This part ties a centrifuge motor to the three rubber isolators it floats on. Taking the spin axis as datum, the motor is 42 mm across, stands on top, and has three M3 holes, 5 mm deep, on a 15 mm radius at 90, 210 and 330 degrees. The isolators are below, 10 mm across, with M3 threads 4 mm deep on a 36 mm radius at the same angles. An unbalanced load turns with up to 11 N at up to 12,000 rpm, at most 47 mm above this part. The air is that of a lab, 5 to 40 °C, and 4,000 are needed each year.

Everything it joins lies in two parallel planes, so a flat disc does the job. It is laser cut from steel sheet, tumbled and zinc plated, with no bends and no threads.

The disc is 88 mm across, which supports the full face of each isolator with 3 mm to spare. Six 3.4 mm holes clear the M3 screws. The motor's screws enter from below and the isolators' from above, where their heads stand 12 mm clear of the motor.

At 1.9 mm thick, an M3 × 5 screw reaches 3.1 mm into either thread and bottoms in neither, so one screw serves all six places. The turning load bends the plate with 11 × 47 = 520 N mm, about 12 MPa across the line of holes. There is a 12 mm hole in the centre.

The part in build123d (millimetres):

```python
"""Motor plate."""

from math import cos, radians, sin
from build123d import *

CLEAR_D = 3.4
SHEET_T = 1.9
MOUNTS = [(36 * cos(radians(a)), 36 * sin(radians(a))) for a in (90, 210, 330)]
MOTOR_SCREWS = [(15 * cos(radians(a)), 15 * sin(radians(a))) for a in (90, 210, 330)]
MOTOR_PLATE_D = 88

with BuildPart() as plate:
    with BuildSketch():
        Circle(MOTOR_PLATE_D / 2)
        Circle(6, mode=Mode.SUBTRACT)
        with Locations(MOTOR_SCREWS + MOUNTS):
            Circle(CLEAR_D / 2, mode=Mode.SUBTRACT)
    extrude(amount=SHEET_T)

result = plate.part
```
